Lowest layer of a fine-setting stage; it moves sideways by hand and carries a soldering head on a plate. Datum: centre of the face on which it slides, X right, Y back.

- Above it is a 60° dovetail groove along X, 6.3 mm deep, 34.2 mm wide at its mouth and 40.9 at its root, centred on the datum. A 3.5 mm gib fills its rear flank.
- Travel: ±5 mm, ended by a fixed M3 pin at X 26, Y −8, whose tip stands 3.5 mm above the sliding face.
- An M5 × 0.5 lead screw enters from the left, 1 mm above that face, and ends at X −22.
- The head's plate lies 8 mm below, with M4 screws at X ±26, Y ±10 that reach 6 mm in.
- Load: 3.4 kg, centred about 110 mm ahead.
- Forty are needed a year.

The overhung head pulls this layer forward and down, so the dovetail runs its full 70 mm length. It is milled in one piece with the 70 × 70 × 8 mm base from 6061, then anodised against wear.

The gib takes up room at the back, so the dovetail sits 1.9 mm forward of centre. It is 6 mm high, 0.3 mm less than the groove, and 36.2 mm wide at the crest.

The M5 × 0.5 thread is cut straight into the left end, 19.5 mm deep. At full travel to the left the screw reaches 18 mm in, so it never bottoms; at the other end 8 mm stay engaged. A slot 13 mm long and 3 mm deep in the crest meets the pin after 5 mm each way.

The four M4 threads lie under the dovetail, where there is metal for 8 mm of thread. The one below the stop slot ends about 1 mm short of it.

The model, in OpenSCAD:

```openscad
// Stage bottom. The origin is the centre of its underside, 8 mm below the brief's datum.

$fn = 96;
eps = 0.01;

M4_PITCH = 0.7;
STAGE_W = 70;
STAGE_TRAVEL = 5;
STAGE_LOW_T = 8;
STAGE_PLAY = 0.01;
DOVE_W = 40;
DOVE_H = 6;
DOVE_ANGLE = 60;
DOVE_LAND = 0.5;
GIB_ROOM = 3.8;
GIB_SIDE = -1;  // the lower gib lies at the back, so the head's overhang bears on a solid flank
STAGE_STOP = [8, 26];
SCREW_RISE = 1;
STAGE_PITCH = 0.5;
OFFSET_BOLTS = [for (x = [-26, 26], y = [-10, 10]) [x, y]];

// A blind tapped hole down from the origin, ending in the drill's cone.
module tap(size, depth, pitch) {
    drill = size - pitch;
    end = depth + 2 * pitch;
    rotate_extrude()
        polygon([
            [0, eps], [size / 2, eps], [size / 2, -depth],
            [drill / 2, -depth], [drill / 2, -end],
            [0, -end - drill / 2 / tan(70)]
        ]);
}

// Half the width of the dovetail groove at z above its mouth.
function dove_half(z) = DOVE_W / 2 - (DOVE_H - DOVE_LAND - z) / tan(DOVE_ANGLE);

// The male dovetail, with its root sunk into the slab by eps.
module dovetail() {
    room = GIB_ROOM / 2 + STAGE_PLAY;
    root = dove_half(-STAGE_PLAY) - room;
    top = DOVE_W / 2 - room;
    half = [
        [root, -STAGE_PLAY - eps],
        [root, -STAGE_PLAY],
        [top, DOVE_H - DOVE_LAND],
        [top, DOVE_H]
    ];
    polygon([
        each half,
        for (i = [len(half) - 1 : -1 : 0]) [-half[i][0], half[i][1]]
    ]);
}

// The lower slide's frame: x to the front, y along the travel.
module lower_slide() {
    translate([0, 0, STAGE_LOW_T])
        rotate(-90)
            children();
}

// The middle of the male dovetail leaves room for the gib on its side.
module slider() {
    translate([-GIB_SIDE * GIB_ROOM / 2, 0, 0])
        rotate([90, 0, 0])
            linear_extrude(STAGE_W, center = true)
                dovetail();
}

module stop_slot() {
    translate([STAGE_STOP[0], STAGE_STOP[1], DOVE_H - 3])
        linear_extrude(3 + eps)
            hull()
                for (side = [-1, 1])
                    translate([0, side * (STAGE_TRAVEL - 0.2)])
                        circle(d = 3.4);
}

module lead_screw_thread() {
    translate([0, -STAGE_W / 2, SCREW_RISE])
        rotate([90, 0, 0])
            tap(5, 19.5, STAGE_PITCH);
}

difference() {
    union() {
        translate([-STAGE_W / 2, -STAGE_W / 2, 0])
            cube([STAGE_W, STAGE_W, STAGE_LOW_T - STAGE_PLAY]);
        lower_slide() slider();
    }
    lower_slide() {
        stop_slot();
        lead_screw_thread();
    }
    for (p = OFFSET_BOLTS)
        translate(p)
            rotate([180, 0, 0])
                tap(4, 8, M4_PITCH);
}
```
